A hand-operated switch must not rest where its contacts make or break. This piece takes the handle's torque into the insulating shaft and gives it two stable positions. Seen from outside, off lies 90 degrees counterclockwise of on. The contacts part 33 degrees from on.

Measure from the end bracket's inner face, z outward. The bracket is 1.5 mm thick with a 26 mm hole.

- Rollers: two, 6 mm across and 8 mm long, centred at z = -6.1, sliding level. At on their axes lie 13.2 mm to each side, the right one 1.5 mm low, the left one 1.5 mm high. They can move 3 mm in and 2.5 mm out. Springs of 16.1 N/mm are pressed 5 mm at on.
- Last blade carrier: a 21.5 mm socket, z = -27.3 to -19.5, with six 2.6 mm keys that reach in to 8.5 mm radius. At on, three stand at the top and three at the bottom, 30 degrees apart, the middle ones upright. The back of the blade pack, which this piece shuts in, lies at z = -27.
- Housing: a 21.65 mm bearing from z = -19.2 to -12.9, then 12.8 mm radius, with two stop pockets of 15.5 mm radius for a 4 mm lug, which at on points 38 degrees above level on the right.
- Drive sleeve: from z = 4, bore 23 mm, four flutes of 6.75 mm radius centred 15 mm out, at on 45 degrees from level.

Loads are 23 Nm through the piece and 15 Nm at the stops, for 20,000 cycles. Yearly need: 50,000.

The shaft must rest at on or off but never at the break, so the cam has a crest and no dwell. I put the crest 21 degrees from on. By 33 degrees, where the contacts part, the rollers are already on the long ramp to off and drive the shaft there with an estimated 0.5 to 0.8 Nm.

Two equal lobes work opposite rollers. The crest presses each spring 7.3 mm, so the force is 7.3 x 16.1 = 118 N. The crest has a 2 mm radius and is loaded close to what polyamide bears, so its life has to be tested.

Lobes, stop lugs, neck and drive end are one injection moulding in flame-retardant glass-filled polyamide, which also insulates the handle from the poles. Six keyways, 3.05 mm wide, take the carrier's keys. At 23 Nm each bears about 400 N.

The lugs, 15.2 mm in radius, stop the shaft directly at the driven end. Outside the bracket a fluted cross, 22.7 mm across, enters the sleeve. An oval hollow reaches into the lobes to thin their walls.

CAD program (CadQuery, mm):

```python
"""Cam. Closes the third pole, and carries the detent's lobes, stop lugs and a drive end. Its origin is on the shaft's axis, 5 mm outside the end bracket's inner face. Seen from outside at on, x points right and y up; z runs outward."""

from math import radians, tan
import cadquery as cq

PITCH = 37.5
DRAFT = 0.6
SLOPE = tan(radians(DRAFT))
PLAY = 0.15  # a side, at seats
RUN = 0.3  # at running fits
BODY_L = 140
BODY_H = 36
WEB = 3  # wall between two poles
END_WEB = 1.5 * PITCH
END_SIDE = BODY_L / 2 - END_WEB
DRUM_D, COLLAR_D, COLLAR_END, SHAFT_END = 26, 25, 74, 88
JOURNAL_D = 21.5
FORK_D = 17
TIP_HOLLOW_D = 10.8
PACK, DRUM_BACK, DRUM_MOUTH = 5.5, -10.5, 13  # from the middle of a pole
KEYS = 3
KEY_PITCH = 30
LEAD_IN = 0.5
KEYWAY_W, KEYWAY_AT = 3.05, FORK_D / 2 - RUN - PLAY
CROSS_D, CLIP_D, CLIP_W, CLIP_AT = 22.7, 18.6, 2, 85  # drive end, with the clip groove for a fixed handle
PIP_D, PIP_H = 7, 2
CAM_X, CAM_L = 2 * PITCH, END_SIDE - WEB / 2
CAM_FACE = BODY_L / 2 - RUN - CAM_X  # the lugs run against the bracket
CAM_BAND = (CAM_FACE - CAM_L, CAM_FACE + 2 * RUN)
LOBE = [(7.1, 0), (6.3, -11.4), (-4.3, -7.5), (-6.6, 0)]  # x along the lugs: foot at I, crest, knee, foot at 0
RAMP_R, CREST_R, VALLEY_R = 11, 2, 2
CAM_HOLLOW, CREST_TURN = (14.2, 11.4), -32  # an oval core that reaches into the lobes
LUG_R, LUG_W, LUG_TURN = 15.2, 4, 38
LUG_ROOT_W, LUG_ROOT_L = 11.5, 12
FLUTE_IN = 6.75
LOBE_R = 0.85
SHAFT_FLUTE_AT = 15


def level(z):
    """A workplane across the shaft at z."""
    return cq.Workplane("XY", origin=(0, 0, z))


def turned(body, angle):
    """A body turned about the shaft's axis."""
    return body.rotate((0, 0, 0), (0, 0, 1), angle)


def pin(d, z0, z1, slope=SLOPE):
    """A round that is d across at z0 and narrows toward z1."""
    length = abs(z1 - z0)
    cone = cq.Solid.makeCone(d / 2, d / 2 - slope * length, length, cq.Vector(0, 0, z0), cq.Vector(0, 0, z1 - z0))
    return cq.Workplane(obj=cone)


def lugs(z0, z1):
    """Each end of the shaft has its own stop, so a hand that leans on the stop doesn't load the carriers' keys."""
    bar = level(z0).rect(BODY_H, LUG_W).extrude(z1 - z0, taper=DRAFT)
    return turned(bar.intersect(pin(2 * LUG_R, z0, z1)), LUG_TURN)


def keys(width, inner, z0, z1):
    """The keys or keyways of both prongs, from the radius inner outward."""
    length, middle = DRUM_D / 2 - inner, (DRUM_D / 2 + inner) / 2
    spread = KEY_PITCH * (KEYS - 1)
    return (
        level(z0)
        .polarArray(middle, 90 - spread / 2, spread, KEYS)
        .rect(length, width)
        .polarArray(middle, 270 - spread / 2, spread, KEYS)
        .rect(length, width)
        .extrude(z1 - z0, taper=DRAFT)
    )


def journal(root):
    """The neck that runs in a web and plugs into the drum of the pole before."""
    return (
        pin(JOURNAL_D - 2 * SLOPE * (DRUM_BACK - root), root, PACK - PITCH)
        .faces("<Z")
        .edges()
        .chamfer(LEAD_IN)
        .cut(keys(KEYWAY_W, KEYWAY_AT, PACK - PITCH, DRUM_MOUTH + RUN - PITCH))
    )


def cross():
    """The drive's section: a round with four flutes, the first on x."""
    return (
        cq.Sketch()
        .circle(CROSS_D / 2)
        .parray(SHAFT_FLUTE_AT, 0, 360, 4)
        .circle(FLUTE_IN + PLAY, mode="s")
        .reset()
        .vertices()
        .fillet(LOBE_R)
        .reset()
    )


def drive_end():
    """The cross on each end of the shaft, from the collar outward."""
    length = SHAFT_END - COLLAR_END
    groove = level(CLIP_AT - COLLAR_END).circle(CROSS_D).circle(CLIP_D / 2).extrude(CLIP_W / 2, both=True)
    body = cq.Workplane("XY").placeSketch(cross()).extrude(length, taper=DRAFT)
    return (
        turned(body, 45)
        .cut(groove)
        .union(pin(PIP_D, length, length + PIP_H, 0.5))
        .cut(pin(TIP_HOLLOW_D, 0, length - CLIP_W))
    )


def cam_band(z0, z1):
    """Two lobes, each with a short flank to I and a long ramp to 0, and between them the roots of the lugs."""
    lobe = (
        level(z0)
        .polyline([LOBE[2], LOBE[3], LOBE[0], LOBE[1]])
        .radiusArc(LOBE[2], RAMP_R)
        .close()
        .extrude(z1 - z0)
        .edges("|Z")
        .sort(lambda e: e.Center().y)[:2]
        .fillet(CREST_R)
    )
    roots = (
        level(z0)
        .polyline([
            (0, -LUG_ROOT_W / 2), (LUG_ROOT_L, -LUG_W / 2), (LUG_ROOT_L, LUG_W / 2),
            (0, LUG_ROOT_W / 2), (-LUG_ROOT_L, LUG_W / 2), (-LUG_ROOT_L, -LUG_W / 2),
        ])
        .close()
        .extrude(z1 - z0)
    )
    band = (
        roots.union(lobe)
        .union(turned(lobe, 180))
        .edges("|Z")
        .sort(lambda e: e.Center().Length)[:4]
        .fillet(VALLEY_R)
    )
    return turned(band, LUG_TURN)


(back, front), collar = CAM_BAND, COLLAR_END - CAM_X
hollow = level(PACK - PITCH).slot2D(*CAM_HOLLOW, CREST_TURN).extrude(collar - (PACK - PITCH), taper=DRAFT)

result = (
    journal(back)
    .union(cam_band(back, front))
    .union(lugs(CAM_FACE, back))
    .union(pin(COLLAR_D, front, collar))
    .cut(hollow)
    .union(drive_end().translate((0, 0, collar)))
)
```
